Needed: a screw closure for a single-use 50 ml polypropylene centrifuge tube, turned by gloved fingers. The tube's rim is the datum.

- Tube neck: round thread 31.2 mm across, pitch 2 mm, two starts, over the top 7 mm. The mouth is 27.5 mm across at 4 mm down, flaring to 28.1 mm at the rim.
- Overall height of tube and closure is standard, which leaves 1.4 mm above the rim.
- The tube stands in a holder whose mouth is 20.9 mm down; keep 8 mm free above it for fingers. The next tube's centre is 38 mm away.
- It must hold liquid when the tube is tipped or inverted, and stay shut through a run at 4,100 rpm.
- It touches the sample, at 4 to 40 °C, and is used once.
- Volume: 8,000 a year.

The seal is a thin plug inside the mouth, with no separate gasket. It is 27.9 mm across, 0.4 mm over the bore, and its 0.8 mm wall springs inward by 0.2 mm a side. HDPE is soft enough for that. The plug is 6 mm long, so it reaches past the flare, and its tapered end finds the way in. The ceiling then lands on the rim and stops the turn.

The ceiling is 1.4 mm thick and the skirt ends 11.6 mm below the rim, which leaves 9 mm for fingers. At 35 mm across, neighbours stay 3 mm apart. Seventy-eight upright ribs give grip and lie along the mould's pull.

It is injection moulded on a core that unscrews, so the thread is not stripped. A dimple 4.5 mm across and 0.3 mm deep keeps the gate mark below the top face.

The model, in FreeCAD:

```python
"""Cap."""

import math

import FreeCAD as App
import Part
from FreeCAD import Vector

BREAK = 0.5
MOUTH_D = 27.5
THREAD_D = 31.2
NECK_H = 7
BLEND_R = 0.35
CAP_D, CAP_H, CAP_T, CAP_R, CAP_DRAFT = 35, 13, 1.4, 0.8, 1
RIBS, RIB_D, RIB_TOP_D = 78, 0.9, 0.65
RIM_H, RIM_W = 0.8, 0.5
DIMPLE_D, DIMPLE_H = 4.5, 0.3
PLUG_H, PLUG_T, PLUG_LEAD, PLUG_PRESS = 6, 0.8, 1, 0.4  # seals in the tube's mouth
SKIRT_Z = CAP_T - CAP_H


def circles(shape, z):
    """The circular edges of a shape that lie at height z."""
    return [e for e in shape.Edges if type(e.Curve) is Part.Circle and abs(e.CenterOfMass.z - z) < 0.01]


root, plug, bore = CAP_D / 2 - RIM_W, (MOUTH_D + PLUG_PRESS) / 2, THREAD_D / 2
wall = [(0, 0), (plug - PLUG_T, 0), (plug - PLUG_T, -PLUG_H), (plug - BLEND_R, -PLUG_H), (plug, PLUG_LEAD - PLUG_H), (plug, 0),
        (bore, 0), (bore, -NECK_H), (bore + BREAK, SKIRT_Z), (CAP_D / 2, SKIRT_Z), (CAP_D / 2, SKIRT_Z + RIM_H),
        (root, SKIRT_Z + RIM_H), (root - (CAP_H - RIM_H) * math.tan(math.radians(CAP_DRAFT)), CAP_T), (0, CAP_T), (0, 0)]
profile = Part.Face(Part.makePolygon([Vector(x, 0, z) for x, z in wall]))
cap = profile.revolve(Vector(0, 0, 0), Vector(0, 0, 1), 360)
cap = cap.makeFillet(BLEND_R, circles(cap, 0))
cap = cap.makeFillet(CAP_R, circles(cap, CAP_T))

# the first rib stands at -x, so that its seam is buried in the wall
rib = Part.makeCone(RIB_D / 2, RIB_TOP_D / 2, CAP_H - RIM_H / 2 - CAP_R - BREAK / 2)
rib.rotate(Vector(0, 0, 0), Vector(0, 1, 0), CAP_DRAFT)
rib.translate(Vector(-root, 0, SKIRT_Z + RIM_H / 2))
ribs = [rib.rotated(Vector(0, 0, 0), Vector(0, 0, 1), i * 360 / RIBS) for i in range(RIBS)]
cap = cap.multiFuse(ribs).removeSplitter()

cap = cap.cut(Part.makeCone(DIMPLE_D / 4, DIMPLE_D / 2, DIMPLE_H, Vector(0, 0, CAP_T - DIMPLE_H)))

result = cap
Part.show(result)
```
